This is the core of a straight union that joins two 9.525 ±0.127 mm tubes under full vacuum, with solvent vapour inside; 3,000 are needed a year, and a 13/16 in open spanner holds it. Measured from the middle of its hexagon, one end takes a 5/8-20 UN nut whose mouth comes in to 6.4 mm, a 9.25 × 1.78 mm O-ring to be squeezed onto the tube, and a sliding sleeve of 12.6 mm diameter whose nose starts at 14.0 mm and pushes the ring; that tube's end lies at 6.7 mm. The other end takes a 9/16-20 UN nut whose mouth comes in to 8.3 mm, and a ferrule with a 10.7 mm nose and 10 degree flank, which starts at 13.9 mm and must be wedged inward over about 1 mm by 10 kN of thrust and 25 N m; its tube ends at 7.2 mm.

Wedging the ferrule sets the material. On a 15 degree cone 10 kN spreads the end with up to 25 kN, a hoop stress of about 400 MPa averaged over the socket's wall and more at the mouth, so the bar is cold-drawn 316 that yields at 515 MPa.

- It is turned from 20.64 mm hexagon bar, each end's thread, seat and socket in one chucking, so that they share an axis.
- The cone opens to 11.6 mm and leaves 1.8 mm ahead of the ferrule's nose for the swage and remakes.
- The ring sits in a 12.7 mm counterbore above a 20 degree taper, which turns the sleeve's push inward. A lead-in to 13.2 mm lets the 12.81 mm ring enter without being shaved.
- The 9.7 mm sockets stop each tube on a shoulder round a 7.1 mm passage.
- Necks of 14 and 12.5 mm lie below the thread roots for tool run-out, with 0.5 mm fillets at the hexagon.

The model, in CadQuery:

```python
"""Body."""

import cadquery as cq
from math import cos, radians, sin, tan

TUBE_BORE = 9.7  # takes 3/8 in tube to ASTM A269, 9.525 +-0.127
INSERTION = 16.8  # from a nut's outer face to the tube stop
PASSAGE = 7.1
FUNNEL_D = 10.4
HEX_BEVEL = 25  # degrees from the face
BODY_AF, HEX_W, HEX_FACE_D = 20.64, 8, 20.4  # 13/16 in spanner
NECK_R = 0.5
VAC_THREAD = 15.875
VAC_NECK_D = 14
VAC_END, VAC_NECK_L = 17, 4
GLAND_D, GLAND_DEPTH, SEAT_ANGLE = 12.7, 4.2, 20  # O-ring counterbore and taper
LEAD_IN_D, LEAD_IN_L = 13.2, 0.6
COMP_THREAD = 14.288
COMP_NECK_D, COMP_NECK_L = 12.5, 2.7
COMP_END = 15.6
CONE_D, CONE_ANGLE = 11.6, 15  # the front ferrule's seat; 1.8 of it lies ahead of the nose at finger-tight
KNURLED_L = 15.7
KNURLED_WALL = 2.5
RING_ID, RING_CORD = 9.25, 1.78  # AS568-012
SLEEVE_L = 7
NUT_L = 14.2
NUT_WALL, DRIVE_ANGLE = 2, 15
FRONT_L = 5.5
FRONT_NOSE_D, NOSE_R, FRONT_ANGLE = 10.7, 0.15, 10  # the flank beds on the seat as the nose closes
CAM_D, CAM_ANGLE = 10.9, 35  # the front ferrule's rear mouth
BACK_L = 3
BACK_NOSE_D = 10.3


def taper(large, small, angle):
    """Length of a cone between two diameters, at an angle to its axis."""
    return (large - small) / 2 / tan(radians(angle))


def bevel_length(across_flats, face_d):
    """How far the turned bevel cuts a hexagon's corners back."""
    return taper(across_flats / cos(radians(30)), face_d, 90 - HEX_BEVEL)


SEAT_L = taper(GLAND_D, TUBE_BORE, SEAT_ANGLE)
CONE_L = taper(CONE_D, TUBE_BORE, CONE_ANGLE)
KNURLED_DEPTH = KNURLED_L - KNURLED_WALL
NUT_DEPTH = NUT_L - NUT_WALL
NOSE_FACE_D = FRONT_NOSE_D - 2 * NOSE_R * tan(radians(45 - FRONT_ANGLE / 2))
SEAT_AT = VAC_END - GLAND_DEPTH
RING_AT = SEAT_AT - taper(GLAND_D, RING_ID + RING_CORD, SEAT_ANGLE) + RING_CORD / 2 / sin(radians(SEAT_ANGLE))
SLEEVE_AT = RING_AT + RING_CORD / 2
KNURLED_AT = SLEEVE_AT + SLEEVE_L - KNURLED_DEPTH
VAC_STOP = round(KNURLED_AT + KNURLED_L - INSERTION, 1)
FRONT_AT = COMP_END - taper(CONE_D, NOSE_FACE_D, CONE_ANGLE) + NOSE_R / sin(radians(CONE_ANGLE)) - NOSE_R
BACK_AT = FRONT_AT + FRONT_L - taper(CAM_D, BACK_NOSE_D, CAM_ANGLE)
NUT_AT = BACK_AT + BACK_L + taper(FUNNEL_D, TUBE_BORE, 90 - DRIVE_ANGLE) - NUT_DEPTH
COMP_STOP = round(NUT_AT + NUT_L - INSERTION, 1)


def hexagon(across_flats, face_d, length):
    """Hexagon bar standing on z = 0, its corners bevelled at both ends."""
    corner, bevel = across_flats / 2 / cos(radians(30)), bevel_length(across_flats, face_d)
    outer = 2 * corner - face_d / 2
    turned = (
        cq.Workplane("XZ")
        .polyline([(0, 0), (face_d / 2, 0), (outer, 2 * bevel),
                   (outer, length - 2 * bevel), (face_d / 2, length), (0, length)])
        .close()
        .revolve(360, (0, 0), (0, 1))
    )
    return cq.Workplane("XY").polygon(6, 2 * corner).extrude(length).intersect(turned)


def threaded_end(thread, end, neck_d, neck_l):
    """One end of the body: a neck, then a thread chamfered to below its root on both sides."""
    face, run = HEX_W / 2, taper(thread, neck_d, 45)
    return (
        cq.Workplane("XZ")
        .polyline([(0, face), (neck_d / 2, face), (neck_d / 2, face + neck_l), (thread / 2, face + neck_l + run),
                   (thread / 2, end - run), (neck_d / 2, end), (0, end)])
        .close()
        .revolve(360, (0, 0), (0, 1))
    )


body = (
    hexagon(BODY_AF, HEX_FACE_D, HEX_W)
    .translate((0, 0, -HEX_W / 2))
    .union(threaded_end(VAC_THREAD, VAC_END, VAC_NECK_D, VAC_NECK_L))
    .union(threaded_end(COMP_THREAD, COMP_END, COMP_NECK_D, COMP_NECK_L).rotate((0, 0, 0), (1, 0, 0), 180))
)
# The roots of both necks, on the hexagon's faces
body = (
    body.edges("%CIRCLE")
    .filter(lambda e: abs(abs(e.Center().z) - HEX_W / 2) < 0.01 and e.radius() < VAC_NECK_D / 2 + 0.01)
    .fillet(NECK_R)
)

bore = (
    cq.Workplane("XZ")
    .polyline([
        # Vacuum port: tube socket, taper and counterbore
        (0, VAC_END),
        (LEAD_IN_D / 2, VAC_END),
        (GLAND_D / 2, VAC_END - LEAD_IN_L),
        (GLAND_D / 2, SEAT_AT),
        (TUBE_BORE / 2, SEAT_AT - SEAT_L),
        (TUBE_BORE / 2, VAC_STOP),
        (PASSAGE / 2, VAC_STOP),
        # Compression port: tube socket and cone
        (PASSAGE / 2, -COMP_STOP),
        (TUBE_BORE / 2, -COMP_STOP),
        (TUBE_BORE / 2, CONE_L - COMP_END),
        (CONE_D / 2, -COMP_END),
        (0, -COMP_END),
    ])
    .close()
    .revolve(360, (0, 0), (0, 1))
)

result = body.cut(bore)
```
